- Keeps the blades of a palm-sized quadcopter off walls and furniture when it flies into them sideways.
- Datum: centre of the aircraft, floor z = 0; millimetres.
- Rotors: four, 55 diameter, axes at (±32.5, ±32.5). Blades sweep z 32.6 to 36.2, with the tips near 34.6; the hubs end at 36.5.
- Mounts: a round ABS socket on each axis, 8.9 diameter at its seat (z 26.9) and tapering 1° a side to z 30.7. Each has a flat 4.2 from its axis, facing away from the centre.
- It goes on and comes off by hand, with the propellers removed.
- Room: 145 x 145 in plan, 45 above the floor.
- Load: a 55 g aircraft falling 1.5 m onto a corner, 0.8 J.
- Every gram costs flight time.
- 50,000 a year, dry use at 0 to 40 °C.

In a crash the guard should bend and spring back. Nylon does that in thin sections, and injection moulding makes the whole guard in one shot. The 0.8 J fall is to be tested.

- **Outline:** one band follows the outer side of all four rotors and dips in between them. It is about 520 mm long; four full rings would take 790.
- **Band:** 1.0 mm thick and 3.3 high, level with the blade tips. A bead outside stiffens it and carries the parting line, with draft both ways. The blades have at least 3 mm of room.
- **Spokes:** two per rotor, tapering from 3 x 2.4 mm at the collar to 1.7 x 1.8 at the band, and below the blades.
- **Collars:** the 9.3 mm bore clears the socket, and three lands press on it by 0.08 mm each. The collar flexes between them, which tames the grip. One land sits on the flat.
- **Tabs:** four rise to z 38.5, so that an upturned aircraft rests on them.

The model, in CadQuery:

```python
"""Guard."""

import math
import cadquery as cq

HALF_SPAN = 32.5
SOCKET_D = 8.9
SOCKET_SEAT = 26.9
SOCKET_TOP = 30.7
SOCKET_FLAT, SOCKET_DRAFT = 4.2, 1  # the flat faces away from the aircraft's centre, this far from the motor's axis
LOBE_R, NOTCH_R, BAND_T, BEAD_OUT, BEAD_H = 31.6, 4.3, 1.0, 0.9, 0.9
BAND_Z, BEAD_Z = (31.9, 35.2), 33.4
NOTCH_Y = HALF_SPAN + math.sqrt((LOBE_R + NOTCH_R) ** 2 - HALF_SPAN ** 2)
COLLAR_D, COLLAR_BORE = 11.2, 9.3
COLLAR_GRIP = 0.08  # three flat lands press this far on the socket, and the collar bends between them: about 20 N on and off
SPOKE, SPOKE_Z = [(1.7, 4.7), (1.0, 18), (-3.5, 31.4)], 28.5  # from the motor's axis; each lobe's second spoke is this one turned 90 degrees
SPOKE_ROOT, SPOKE_END = (3, 2.4), (1.7, 1.8)
LUG = [(0.3, 26.9), (2.3, 29.3), (2.6, 31.1), (2.9, 31.7), (3.5, 32.0), (3.5, 32.6)]  # half width, z
GUSSET = [(1.8, 0.5, 1.35, SPOKE_Z), (0.7, 0.4, 1.15, BEAD_Z + 1.2)]  # inside each lug: reach, half width at nose and at back, z
TAB_FOOT, TAB_TOP_W, TAB_TOP = 10.4, 5.4, 38.5
GUARD_PADS = (-48, -22, 18, 72, 112, 138)  # angles round a lobe


def slope(degrees):
    return math.tan(math.radians(degrees))


def mix(a, b, t):
    return tuple(p + (q - p) * t for p, q in zip(a, b))


def both_sides(half):
    """A symmetric outline from its +x half."""
    return [*half, *((-x, y) for x, y in half[::-1] if x)]


def turned(part, angle):
    return part.rotate((0, 0, 0), (0, 0, 1), angle)


def wall(z):
    """Half the thickness of the guard's wall, which has its draft both ways from the bead."""
    return BAND_T / 2 - abs(z - BEAD_Z) * slope(1), z


def outline_sketch(points):
    return cq.Sketch().polygon([*points, points[0]])


def spoke_planes():
    """Five sections along a spoke's arc; the last lies in the band."""
    arc = cq.Edge.makeThreePointArc(*[cq.Vector(x, y, SPOKE_Z) for x, y in SPOKE])
    ways = [*(arc.tangentAt(k / 4) for k in range(4)), cq.Vector(*SPOKE[-1]).normalized()]
    return [cq.Plane(arc.positionAt(k / 4), cq.Vector(0, 0, 1).cross(way), way) for k, way in enumerate(ways)]


def ring(profile, start, arc, radius=LOBE_R, centre=(0, 0), inward=False):
    """A profile, x outward (or inward) from the radius and y up, revolved about an upright axis."""
    out = cq.Vector(math.cos(math.radians(start)), math.sin(math.radians(start)), 0)
    across = -out if inward else out
    plane = cq.Plane(cq.Vector(*centre) + out * radius, across, across.cross(cq.Vector(0, 0, 1)))
    axis_x = radius if inward else -radius
    return cq.Workplane(plane).placeSketch(profile).revolve(arc, (axis_x, 0), (axis_x, 1))


def on_band(outline, z0, z1, angle):
    face = cq.Workplane("YZ").polyline(both_sides(outline)).close().extrude(LOBE_R + 2)
    band = ring(outline_sketch(both_sides([wall(z0), wall(z1)])), -15, 30)
    return turned(band.intersect(face), angle)


meet = math.degrees(math.atan2(NOTCH_Y - HALF_SPAN, HALF_SPAN))  # where lobe and notch are tangent
notches = [(-HALF_SPAN, NOTCH_Y - HALF_SPAN), (NOTCH_Y - HALF_SPAN, -HALF_SPAN)]
bead_low, bead_high = BEAD_Z - BEAD_H / 2, BEAD_Z + BEAD_H / 2
section = (
    outline_sketch([
        wall(BAND_Z[0]), wall(bead_low), (BEAD_OUT, bead_low), (BEAD_OUT, bead_high), wall(bead_high), wall(BAND_Z[1]),
        *((-x, z) for x, z in map(wall, (BAND_Z[1], BEAD_Z, BAND_Z[0]))),
    ])
    .reset().vertices(">X").fillet(0.3)
    .reset().vertices(">Y").fillet(0.25)
    .reset()
)

spoke_sections = []
for k, plane in enumerate(spoke_planes()):
    width, height = mix(SPOKE_END, SPOKE_ROOT, (1 - k / 4) ** 2)
    corners = both_sides([(0.2, -height / 2), (width / 2, -0.25), (width / 2, 0.25), (0.2, height / 2)])
    spoke_sections.append(cq.Wire.makePolygon([plane.toWorldCoords(p) for p in corners], close=True))
spoke = cq.Workplane(obj=cq.Solid.makeLoft(spoke_sections))

gusset_sections = [
    cq.Wire.makePolygon(
        [cq.Vector(x, y, z) for x, y in
         ((LOBE_R - reach, -nose), (LOBE_R - 0.3, -back), (LOBE_R - 0.3, back), (LOBE_R - reach, nose))],
        close=True,
    )
    for reach, nose, back, z in GUSSET
]
gusset = cq.Workplane(obj=cq.Solid.makeLoft(gusset_sections))

land = (  # with its lead-in
    cq.Workplane("XZ")
    .polyline([(0.25, SOCKET_SEAT - 0.1), (-0.6 * slope(SOCKET_DRAFT), SOCKET_SEAT + 0.6),
               (-5 * slope(SOCKET_DRAFT), SOCKET_SEAT + 5), (2, SOCKET_SEAT + 5), (2, SOCKET_SEAT - 0.1)])
    .close()
    .extrude(2.5, both=True)
)
bore_r, bore_z = (COLLAR_BORE - 0.1) / 2, (SOCKET_SEAT - 0.1, SOCKET_TOP + 0.5)
bore = (
    cq.Workplane("XZ")
    .polyline([(0, bore_z[0]), (bore_r + (bore_z[1] - bore_z[0]) * slope(SOCKET_DRAFT), bore_z[0]),
               (bore_r, bore_z[1]), (0, bore_z[1])])
    .close()
    .revolve(360, (0, 0), (0, 1))
)
for angle, reach in ((0, SOCKET_FLAT), (120, SOCKET_D / 2), (240, SOCKET_D / 2)):
    bore = bore.cut(turned(land.translate((reach - COLLAR_GRIP, 0, 0)), angle))

# about its motor's axis, for the motor at +x, +y
lobe = ring(section, meet - 90, 270 - 2 * meet)
for centre, start in zip(notches, (-90, 90 + meet)):
    lobe = lobe.union(ring(section, start, 90 - meet, NOTCH_R, centre, inward=True))
lobe = lobe.union(on_band([(TAB_FOOT / 2, BAND_Z[1] - 0.6), (TAB_FOOT / 2, BAND_Z[1]), (TAB_TOP_W / 2, TAB_TOP)],
                          BEAD_Z + 0.6, TAB_TOP + 1, 45))

# ledge and rib outside the tab
ledge = cq.Sketch().push([(0.85, BEAD_Z)]).rect(1.7, BEAD_H + 0.2).reset().vertices().fillet(0.3).reset()
lobe = lobe.union(ring(ledge, 45 - 11, 22))
rib = (
    cq.Workplane("XZ")
    .polyline([(LOBE_R, BEAD_Z), (LOBE_R + 1.5, BEAD_Z), (LOBE_R + 1, TAB_TOP - 0.1), (LOBE_R, TAB_TOP - 0.1)])
    .close()
    .extrude(1, both=True)
    .intersect(
        cq.Workplane("YZ")
        .polyline(both_sides([(1.1 / 2, BEAD_Z), (0.9 / 2, TAB_TOP - 0.1)]))
        .close()
        .extrude(LOBE_R + 2)
    )
)
lobe = lobe.union(turned(rib, 45))

spoke_angle = math.degrees(math.atan2(SPOKE[-1][1], SPOKE[-1][0]))
for turn in (0, -90):
    lobe = (
        lobe.union(on_band(LUG, LUG[0][1] - 1, BEAD_Z - 0.6, spoke_angle + turn))
        .union(turned(spoke, turn))
        .union(turned(gusset, spoke_angle + turn))
    )

collar = (
    cq.Workplane("XZ")
    .polyline([(0, SOCKET_SEAT), (COLLAR_D / 2 - 0.08, SOCKET_SEAT), (COLLAR_D / 2, SPOKE_Z),
               (COLLAR_D / 2 - 0.05, SOCKET_TOP - 0.2), (COLLAR_D / 2 - 0.25, SOCKET_TOP), (0, SOCKET_TOP)])
    .close()
    .revolve(360, (0, 0), (0, 1))
)
lobe = lobe.union(collar).cut(turned(bore, 45))

guard = lobe.translate((HALF_SPAN, HALF_SPAN, 0)).mirror("YZ", union=True).mirror("XZ", union=True)

# ejector pads on the bead
notch_pads = [
    (NOTCH_Y * math.cos(q) + (NOTCH_R - 0.85) * math.cos(q + a), NOTCH_Y * math.sin(q) + (NOTCH_R - 0.85) * math.sin(q + a))
    for q in map(math.radians, (0, 90, 180, 270)) for a in map(math.radians, (120, 180, 240))
]
lobe_pads = [
    (sx * (HALF_SPAN + (LOBE_R + 0.5) * math.cos(a)), sy * (HALF_SPAN + (LOBE_R + 0.5) * math.sin(a)))
    for sx in (1, -1) for sy in (1, -1) for a in map(math.radians, GUARD_PADS)
]
for points, radius in ((notch_pads, 0.75), (lobe_pads, 0.7)):
    pads = (
        cq.Workplane("XY", origin=(0, 0, BEAD_Z - BEAD_H / 2 - 0.1))
        .pushPoints(points)
        .circle(radius)
        .extrude(BEAD_H + 0.2)
    )
    guard = guard.union(pads)

result = guard
```
